- Takes the turning output of a robot's elbow reducer to the next link.
- Datum: the reducer's output face; z runs away from the reducer.
- Reducer: ten M4 threads, 8 mm deep, on a 57 mm circle, for class 12.9 cap screws 12 mm long; 35.6 mm pilot bore, in which the fast-turning input begins 3.5 mm behind the output face. Its housing's mouth, 110.5 mm across, ends at z 1.4.
- Slide ring: 108.2 mm bore, lies round this part from z 1.8 to z 3.
- Next link: 105 mm socket, 11.5 mm deep, whose face must rest at z 3. Eight radial M4 screws enter 5.2 mm beyond that face, from 22.5° in equal steps.
- Cable tube: 19.5 mm outside, 15.75 mm bore, runs back through the reducer and turns with the output. It is bonded in here, its end at z 3.5.
- Loads: 235 N m about the axis; 510 N m in tilt.
- The arm carries its weight, so keep it light.
- Enclosed, dry. 30 a year.

All its fits share one axis, so it is turned from bar and then drilled in a jig. In 6061 it weighs about 0.2 kg; steel would be near 0.6 kg.

A 6 mm web carries the ten M4 screws. At 235 N m each must hold 235 / (10 × 0.0285) = 825 N by friction, which takes about 5.5 kN of preload at 0.15. Tilt adds 4 × 510 / (10 × 0.057) = 3.6 kN of pull, still below that preload.

Class 12.9 screws can give 5.5 kN, but their heads would sink into the bare web: each bears on a ring 6.5 mm across round a 4.5 mm hole, and 5500 / 17.3 = 318 MPa is 15% over the 276 MPa at which 6061-T6 yields. So a hardened steel washer, 9 mm across and 0.8 mm thick, goes under each head. It spreads the load over about 35 mm², which leaves 155 MPa. The screws still reach 12 − 6 − 0.8 = 5.2 mm into the reducer's threads, 1.3 times their diameter, which is enough in steel.

A 2.5 mm high pilot centres the flange in the reducer and ends 1 mm short of its input. A collar 3 mm thick and 107.9 mm across seats the next link and clears the slide ring by 0.15 mm and the housing's mouth by 1.3 mm. Beyond it, a spigot 104.9 mm across and 11 mm long has a 9 mm wall for the radial threads.

The tube sits in a 19.56 mm bore against a lip, whose rounded 15.75 mm mouth spares the wires.

The model, in FreeCAD:

```python
"""Elbow output flange. z = 0 is the reducer's output face, but here z runs into the reducer, opposite to the brief's."""

import math
import FreeCAD as App
import Part
from FreeCAD import Vector

Z = Vector(0, 0, 1)
SLIP = 0.02  # radial play of a pilot, off the shaft
EASY = 0.05  # radial play of a spigot in a milled bore, off the spigot
BOND = 0.03  # radial glue line
LEAD = 0.5  # lead-in chamfer
CLEAR = {2.5: 2.9, 3: 3.4, 4: 4.5, 5: 5.5, 6: 6.6, 8: 9}  # ISO 273 medium


def polar(r, angle, z=0):
    return Vector(r * math.cos(math.radians(angle)), r * math.sin(math.radians(angle)), z)


def spaced(count, start=0):
    return [start + 360 * k / count for k in range(count)]


def circle_of(pcd, count, z=0, start=0):
    return [polar(pcd / 2, a, z) for a in spaced(count, start)]


COLLAR = 3  # of an output flange, on which the next link seats
CABLE_TUBE_D = 19.5
CABLE_BORE = 15.75
CABLE_LIP = 2.5
OUTPUT_PILOT = 2.5

neck, socket, link_m, link_n = 11, 105, 4, 8
out_pcd, out_m, out_n, web = 57, 4, 10, 6
bore = 29
screw_back = neck / 2 - 0.3  # radial screws, from a socket's end

spigot_inside = socket / 2 - 2 * link_m - 1
output_bore = bore / 2 + 3.3  # radius of the pilot bore in the reducer's output


def output_flange_profile():
    r, end = socket / 2 - EASY, -COLLAR - neck
    seat, pilot, lip = CABLE_TUBE_D / 2 + BOND, output_bore - SLIP, CABLE_LIP - web
    cable, rounding = CABLE_BORE / 2, 2
    points = [
        (cable, -web + rounding), (cable, lip), (seat, lip), (seat, OUTPUT_PILOT - LEAD),
        (seat + LEAD, OUTPUT_PILOT), (pilot - LEAD, OUTPUT_PILOT), (pilot, OUTPUT_PILOT - LEAD), (pilot, 0),
        (r + 1.5, 0), (r + 1.5, -COLLAR), (r, -COLLAR), (r, end + LEAD), (r - LEAD, end),
        (spigot_inside, end), (spigot_inside, -web), (cable + rounding, -web),
    ]
    corners = [Vector(x, 0, z) for x, z in points]
    back = rounding * (1 - math.sqrt(0.5))
    arc = Part.Arc(corners[-1], Vector(cable + back, 0, -web + back), corners[0]).toShape()
    return Part.Face(Part.Wire(Part.makePolygon(corners).Edges + [arc]))


def output_bolts():
    """For cap screws, each on a hardened washer 9 across and 0.8 thick, which keeps its head from sinking into the web."""
    return [Part.makeCylinder(CLEAR[out_m] / 2, web, p, Z) for p in circle_of(out_pcd, out_n, -web)]


def spigot_holes():
    depth = socket / 2 - spigot_inside + 0.2
    return [Part.makeCylinder(link_m / 2, depth, polar(socket / 2, a, -COLLAR - screw_back), polar(-1, a))
            for a in spaced(link_n, 180 / link_n)]


profile = output_flange_profile()
holes = output_bolts() + spigot_holes()

piece = profile.revolve(Vector(0, 0, 0), Z, 360)
result = piece.cut(holes)
Part.show(result)
```
